The skin of a prosthetic hand has to continue over the wrist and hide it. This part is that continuation. Take x from the wrist's bending axis, toward the fingers.

- Forearm end: a painted cone, 61 mm across at x = -91 and 49.4 mm at x = -46. The part moves with the hand and must turn on the cone by 90° each way.
- A metal collar, 50 mm across, lies under it from x = -45 to -33.
- Hand end: a silicone lip from x = 14 to 22, about 43 x 70 mm outside, to which it is joined for good.
- The wrist bends 50° each way and rests 10° back.
- It is rolled back by hand whenever the hand is taken off.
- Skin-like to look at; sweat.
- Five a year.

It must fold with the wrist, roll back and look like skin, so it is translucent silicone, pressed in a mould over a core. A wall of 1.5 mm keeps it soft enough to bend.

The cuff runs from x = -83 to 22. At the forearm end it is round, 63 mm across, and its edge stands about 0.5 mm off the cone, to turn there without dragging. At x = -45 it is still round, 55 mm across outside, which leaves about 0.4 mm or more all along the cone. Narrowed to 53 mm from back to palm, it would have under 0.1 mm a side near x = -52, and would drag there. Toward the hand it flattens to 46 x 73 mm and laps the whole 8 mm of the lip. Adhesive then works in shear over a band, which a butt joint of 1.5 mm would not give.

I mould it with the 10° bend of the resting wrist, on a radius of 150 mm. In the pose it holds most of the time it lies smooth, and the folds come only with movement.

The open edge ends in a bead 2.6 mm thick. Fingers pull at this edge each time the cuff is rolled back, and a plain 1.5 mm edge would tear sooner.

CAD program (CadQuery, mm):

```python
"""Glove cuff."""

import math
import cadquery as cq

WRIST_BEND = 10
EDGE = 0.3
SKIN = 1.5
CUFF_SEAM = 22
CUFF_ROWS = [(-83, -31.6, 31.6, -31.6, 31.6, 2), (-64, -29, 29, -29, 29, 2), (-45, -27.5, 27.5, -27.5, 27.5, 2), (-33, -26.5, 26.5, -27.5, 28, 2.1),
             (-14, -24, 24, -28.5, 30, 2.4), (4, -23, 23, -30, 31.5, 2.6), (CUFF_SEAM, -22.5, 23.5, -36, 37, 3)]
CUFF_BEAD = 2.6


def section(y0, y1, z0, z1, n):
    """An outline across X; n = 2 is an ellipse, 5 nearly square."""
    power = lambda v: math.copysign(abs(round(v, 9)) ** (2 / n), v)
    fine = [cq.Vector(0, (y0 + y1 - (y1 - y0) * power(math.cos(t))) / 2, (z0 + z1 - (z1 - z0) * power(math.sin(t))) / 2) for t in (k * math.pi / 120 for k in range(241))]
    run = [0]
    for a, b in zip(fine, fine[1:]):
        run.append(run[-1] + (b - a).Length)
    points = []
    for k in range(24):
        s = run[-1] * k / 24
        i = sum(length <= s for length in run) - 1
        points.append(fine[i] + (fine[i + 1] - fine[i]) * ((s - run[i]) / (run[i + 1] - run[i])))
    return cq.Wire.assembleEdges([cq.Edge.makeSpline(points, periodic=True, parameters=list(range(25)))])


def even(rows, count):
    """Rows at even steps, on curves that pass through the given ones and never overshoot them."""
    steps = [math.hypot(b[0] - a[0], max(abs(v - u) for u, v in zip(a[1:5], b[1:5]))) for a, b in zip(rows, rows[1:])]
    rates = [[(v - u) / h for u, v in zip(a, b)] for a, b, h in zip(rows, rows[1:], steps)]
    slopes = [rates[0], *([2 * p * q / (p + q) if p * q > 0 else 0 for p, q in zip(a, b)] for a, b in zip(rates, rates[1:])), rates[-1]]
    out = []
    for i in range(count):
        s, k = i * sum(steps) / (count - 1), 0
        while k < len(steps) - 1 and s > steps[k]:
            s, k = s - steps[k], k + 1
        t, h = s / steps[k], steps[k]
        out.append([(1 + 2 * t) * (1 - t) ** 2 * a + t * (1 - t) ** 2 * h * p + t * t * (3 - 2 * t) * b + t * t * (t - 1) * h * q
                    for a, b, p, q in zip(rows[k], rows[k + 1], slopes[k], slopes[k + 1])])
    return out


def along(x, angle, radius):
    """The place of station x on a line that bends about Z at the origin."""
    lead = radius * math.tan(math.radians(angle / 2))
    if x <= -lead:
        return cq.Location((x, 0, 0))
    if x < lead:
        turn = cq.Location((0, 0, 0), (0, 0, 1), angle * (x + lead) / (2 * lead))
        return cq.Location((-lead, radius, 0)) * turn * cq.Location((0, -radius, 0))
    return cq.Location((0, 0, 0), (0, 0, 1), angle) * cq.Location((x, 0, 0))


def body(rows, wall=0, count=30):
    """A smooth solid through rows; with wall, the room inside it, which runs out past the open ends."""
    if wall:
        near = [(rows[max(k - 1, 0)], rows[min(k + 1, len(rows) - 1)]) for k in range(len(rows))]
        rows = [(r[0], *(r[i] + wall * math.hypot(1, (b[i] - a[i]) / (b[0] - a[0])) * (1 if i % 2 else -1) for i in range(1, 5)), r[5]) for r, (a, b) in zip(rows, near)]
        first, *rest, last = rows
        rows = [(first[0] - wall / 3, *first[1:]), *rest, (last[0] + wall / 3, *last[1:])]
    wires = [section(*outline).moved(along(x, WRIST_BEND, 150)) for x, *outline in even(rows, count)]
    return cq.Workplane(obj=cq.Solid.makeLoft(wires))


# rolled rim
x, _, r, *_ = CUFF_ROWS[0]
bead = (
    cq.Workplane("XY")
    .moveTo(x + CUFF_BEAD / 2 + EDGE, r - EDGE)
    .circle(CUFF_BEAD / 2)
    .revolve(360, (0, 0, 0), (1, 0, 0))
)

result = body(CUFF_ROWS).union(bead).cut(body(CUFF_ROWS, SKIN))
```
